The front idler of each rubber track turns on a fixed axle. The inner end is held by the side plate; you're designing what holds the outer end.

Take the idler's axis and mid-plane as datum. A sleeve on the axle ends 60 mm outboard, and your part bears on it there. An M12 bolt into the axle's end clamps the joint. The axle must slide 28 mm forward and back for tensioning. A 120 mm high steel bracket, centred on the axle's height, has its front face 142 mm behind the axis and carries your part.

The track wraps the idler at 100 mm radius and reaches 65 mm outboard. Its guide lugs, 18 mm high, reach 29 mm outboard. Your part must stay inside the track loop, also with the idler fully back.

Tensioning screws take the track's pull. Allow 2 kN upward at the axle, with mud and water. 240 a year.

A plate alone would hold the axle but twist easily, so this is a channel: 6 mm S235, 120 mm high, laser cut, with both flanges folded inward. It is welded to the bracket by its rear end. With the axle fully forward, bending there is 2 kN × 170 mm over roughly 29,500 mm³, about 11.5 MPa.

The flanges are 34 mm deep overall and stop 32 mm from the idler's middle, 3 mm clear of the guide lugs. A 70 by 13.5 mm slot gives the bolt its 28 mm each way.

The front is settled by the slack position. The flanges end 43 mm ahead of the axis, and the web runs on as a tapered nose to 66 mm, 48 mm high at its tip. With the idler back, the tip's corners lie 97 mm from its axis, just inside the track. A full-height web would reach 112 mm and foul it.

The part in FreeCAD (millimetres):

```python
"""Idler channel. Its web's outer face lies at z = 0, with the idler's axis at the origin."""

import FreeCAD as App
import Part
from FreeCAD import Vector

CLEAR = {3: 3.2, 4: 4.5, 5: 5.5, 6: 6.6, 8: 9, 10: 11, 12: 13.5, 16: 17.5, 20: 20.5}
TRACK_BASE = 12
TRACK_LUG = 10
TRACK_T = TRACK_BASE + TRACK_LUG
IDLER_R = 100
IDLER_AT, IDLER_SLOT = (302, TRACK_T + IDLER_R), 70
CHANNEL_X = (160, 345)
CHANNEL_H = 120
CHANNEL_W = 34
CHANNEL_T = 6
CHANNEL_BEND, CHANNEL_NOSE = 1.25 * CHANNEL_T, (368, 48)  # end and height of the web's nose, which stays inside the slackened idler


def channel_nose():
    root, web = CHANNEL_X[1] - IDLER_AT[0], CHANNEL_H / 2 - CHANNEL_BEND - CHANNEL_T
    tip = (CHANNEL_NOSE[0] - IDLER_AT[0], CHANNEL_NOSE[1] / 2)
    outline = Part.makePolygon([
        Vector(root, -web, 0),
        Vector(tip[0], -tip[1], 0),
        Vector(tip[0], tip[1], 0),
        Vector(root, web, 0),
        Vector(root, -web, 0),
    ])
    return Part.Face(outline).extrude(Vector(0, 0, CHANNEL_T))


def rounded_block(length, width, depth, r):
    """A block along x from the origin, its two long edges at z = 0 rounded."""
    block = Part.makeBox(length, width, depth, Vector(0, -width / 2, 0))
    edges = [e for e in block.Edges
             if e.BoundBox.XLength > length / 2 and e.CenterOfMass.z < depth / 2]
    return block.makeFillet(r, edges)


def folded_channel(length, width, depth, t, bend_r):
    """A folded channel along x, the outside of its web at z = 0."""
    outside = rounded_block(length, width, depth, bend_r + t)
    inside = rounded_block(length, width - 2 * t, depth - t, bend_r)
    return outside.cut(inside.translated(Vector(0, 0, t)))


def slot(length, width, height):
    """A slot along x, centred on the origin, from z = 0 up."""
    r = width / 2
    c = length / 2 - r
    outline = Part.Wire([
        Part.LineSegment(Vector(-c, -r, 0), Vector(c, -r, 0)).toShape(),
        Part.Arc(Vector(c, -r, 0), Vector(c + r, 0, 0), Vector(c, r, 0)).toShape(),
        Part.LineSegment(Vector(c, r, 0), Vector(-c, r, 0)).toShape(),
        Part.Arc(Vector(-c, r, 0), Vector(-c - r, 0, 0), Vector(-c, -r, 0)).toShape(),
    ])
    return Part.Face(outline).extrude(Vector(0, 0, height))


rear, front = (x - IDLER_AT[0] for x in CHANNEL_X)
channel = folded_channel(front - rear, CHANNEL_H, CHANNEL_W, CHANNEL_T, CHANNEL_BEND)
channel = channel.translated(Vector(rear, 0, 0))
channel = channel.fuse(channel_nose()).removeSplitter()
channel = channel.cut(slot(IDLER_SLOT, CLEAR[12], CHANNEL_T))

result = channel
Part.show(result)
```
